Two hoses bring coolant to the lowest point of a chiller, where this pipe feeds it to the evaporator and lets it drain out at the rear.

Datum: evaporator inlet mouth; x the way it faces, y to the front, z up; mm.
- Evaporator socket: for 22.22 tube, 12 deep.
- Drain fitting: at x 223, mouth at y -55, facing forward, same height; socket for 22.22 tube, 12 deep.
- Two brass hose fittings stand upright in the pipe at x 65 and 131, y 0; shank 14, brazed in.
- A clip, 12 wide, holds the pipe at x 175.
- Flow 12.5 L/min of water or glycol; pressure under 0.1 bar.
- It may have no dip that holds liquid back from the drain.
- 1,500 a year.

Copper suits the coolant and brazes to both sockets, which fix the tube at 22.22 mm; the wall is 1.1 mm. The 20 mm bore carries 12.5 L/min at only 0.66 m/s.

The pipe may have no dip, so it lies level throughout, with one square bend towards the rear. The bend is at 35 mm, about 1.6 diameters. It starts 13 mm past the clip's middle, so the clip sits on straight tube, and it leaves 32 mm of straight at the drain end, 12 of them inside the socket.

The hose fittings drop into two 14.1 mm holes, which gives their 14 mm shanks a braze gap of 0.05 mm all round. The holes go through the upper wall only, so the bottom of the pipe stays whole and smooth. It is bent on the CNC tube bender.

CAD program (build123d, mm):

```python
"""Header. The brief's datum, the evaporator inlet mouth, lies at (-110, 86, 162) here; the axes run the same ways."""

from build123d import *

RIGHT = (1, 0, 0)
FORE = (0, 1, 0)
UP = (0, 0, 1)
CUT = Mode.SUBTRACT
FOOTED = (Align.CENTER, Align.CENTER, Align.MIN)
HEADER = (22.22, 1.1)
BRAZE_GAP = 0.1
WATER_Y = 86
LOW_Z = 162
EVAPORATOR_MOUTH = -110
DRAIN_X = 113
HEADER_R = 35
DRAIN_Y, ADAPTOR = 2, (10, 13, 17, 29)  # the adaptor's tip; its thread, shoulder, socket floor and end
BRANCH_X = (-45, 21)
BRANCH_D = 14


def at(point, axis=UP, x_dir=None):
    """The place whose z axis is axis."""
    return Location(Plane(point, x_dir=x_dir or (FORE if axis[0] else RIGHT), z_dir=axis))


def rod(point, axis, d, length, mode=Mode.ADD):
    with Locations(at(point, axis)):
        Cylinder(d / 2, length, align=FOOTED, mode=mode)


def piped(points, size, radius):
    d, wall = size
    with BuildPart() as pipe:
        with BuildLine():
            path = FilletPolyline(*points, radius=radius)
        with BuildSketch(Plane(points[0], z_dir=Vector(points[1]) - Vector(points[0]))):
            Circle(d / 2)
            Circle(d / 2 - wall, mode=CUT)
        sweep(path=path)
    return pipe.part


HEADER_RUN = [(EVAPORATOR_MOUTH - 12, WATER_Y, LOW_Z), (DRAIN_X, WATER_Y, LOW_Z), (DRAIN_X, DRAIN_Y + ADAPTOR[2], LOW_Z)]

with BuildPart() as header:
    add(piped(HEADER_RUN, HEADER, HEADER_R))
    for x in BRANCH_X:
        rod((x, WATER_Y, LOW_Z), UP, BRANCH_D + BRAZE_GAP, HEADER[0], CUT)

result = header.part
```
